Two small items of a cart's brake need a fixed mount under the chassis: the stop for the hand brake cable's casing, and a sensor that sees the brake move.

The mount hangs from a cross tube, 20 mm square with 2.5 mm corner radii. Datum is the middle of the tube's underside.
- Cable stop: M6 stud, axis across the cart, 20 mm behind and 8 mm below the datum. Its post is 12 mm in diameter.
- Sensor: M12 threaded barrel, axis also across the cart, 45 mm behind and 28 mm below. It is held by two nuts 17 mm across flats.

The casing pushes rearward and 17.4° upward with up to 670 N, on a line 6 mm off the mounting face. The place gets road splash. Five a year are needed.

Both axes run across the cart, so one upright plate can hold both items. It is laser-cut from 5 mm S355 and welded edge-on under the tube.

The holes are 6.6 mm for the M6 stud and 12.3 mm for the sensor. The stud has an 8 mm radius of plate round it, just reaching the height of the tube's underside. The sensor has 12 mm, so its nuts, 19.6 mm over corners, bear fully. Straight webs join the two eyes to the root.

The weld uses the tube's 15 mm flat. The plate's front edge stops where the corner radius begins, because a weld there would have to bridge a gap. The casing pushes with 640 N rearward, 8 mm below it, and with 200 N upward, 20 mm behind its middle: 640 × 8 + 200 × 20 = 9.1 N·m, or 49 MPa on 15 × 5 mm. The push lies 8.5 mm from the plate's middle, which adds about 54 MPa in twist and 27 MPa in sideways bending. Together they stay well below the plate's yield strength of 355 MPa. Powder coating handles the splash.

The part in FreeCAD (millimetres):

```python
"""Cable tab. Hangs under a cross member, whose underside is its origin; it carries the brake cable's adjuster and the brake switch.

x runs forward, y up and z across the cart."""

import math
import FreeCAD as App
import Part
from FreeCAD import Vector

TUBE, TUBE_WALL, BORE_R = 20, 1.5, 1
TUBE_R = TUBE_WALL + BORE_R
FLOOR_Z = 140
SILL_Z = FLOOR_Z - TUBE
CROSS_YS = (22, 175, 330, 735, 1007)
PLATE_T = 5
CLEAR = {4: 4.5, 6: 6.6, 8: 8.5}  # clearance holes
WELD_PLAY = 0.3
ADJUSTER_AT = (310, 112)
SWITCH_AT = (285, 92)
SWITCH_D = 12


def sin(angle):
    return math.sin(math.radians(angle))


def cos(angle):
    return math.cos(math.radians(angle))


def on_circle(c, r, angle):
    return Vector(c[0] + r * cos(angle), c[1] + r * sin(angle), 0)


def band(a, ra, b, rb):
    """The four corners where the two tangents touch the circles about a and b."""
    way = math.degrees(math.atan2(b[1] - a[1], b[0] - a[0]))
    lean = math.degrees(math.acos((ra - rb) / math.dist(a, b)))
    return [on_circle(c, r, way + s * lean) for c, r, s in ((a, ra, -1), (b, rb, -1), (b, rb, 1), (a, ra, 1))]


adjuster, switch = ((y - CROSS_YS[2], z - SILL_Z) for y, z in (ADJUSTER_AT, SWITCH_AT))
land = TUBE / 2 - TUBE_R

# The upper tangent runs from the adjuster's eye, the lower one from the land's front corner
upper_adjuster, upper_switch = band(adjuster, -adjuster[1], switch, SWITCH_D)[:2]
lower_switch, lower_land = band((0, -land), land, switch, SWITCH_D)[2:]
top_front = Vector(land, 0, 0)
top_rear = Vector(adjuster[0], 0, 0)
front = Vector(land, -land, 0)

outline = Part.Wire([edge.toShape() for edge in (
    Part.LineSegment(top_front, top_rear),
    Part.Arc(top_rear, on_circle(adjuster, -adjuster[1], 105), upper_adjuster),
    Part.LineSegment(upper_adjuster, upper_switch),
    Part.Arc(upper_switch, on_circle(switch, SWITCH_D, 180), lower_switch),
    Part.LineSegment(lower_switch, lower_land),
    Part.Arc(lower_land, on_circle((0, -land), land, -30), front),
    Part.LineSegment(front, top_front),
)])
tab = Part.Face(outline).extrude(Vector(0, 0, PLATE_T))

for at, d in ((adjuster, CLEAR[6]), (switch, SWITCH_D + WELD_PLAY)):
    tab = tab.cut(Part.makeCylinder(d / 2, PLATE_T + 2, Vector(at[0], at[1], -1)))

result = tab
Part.show(result)
```
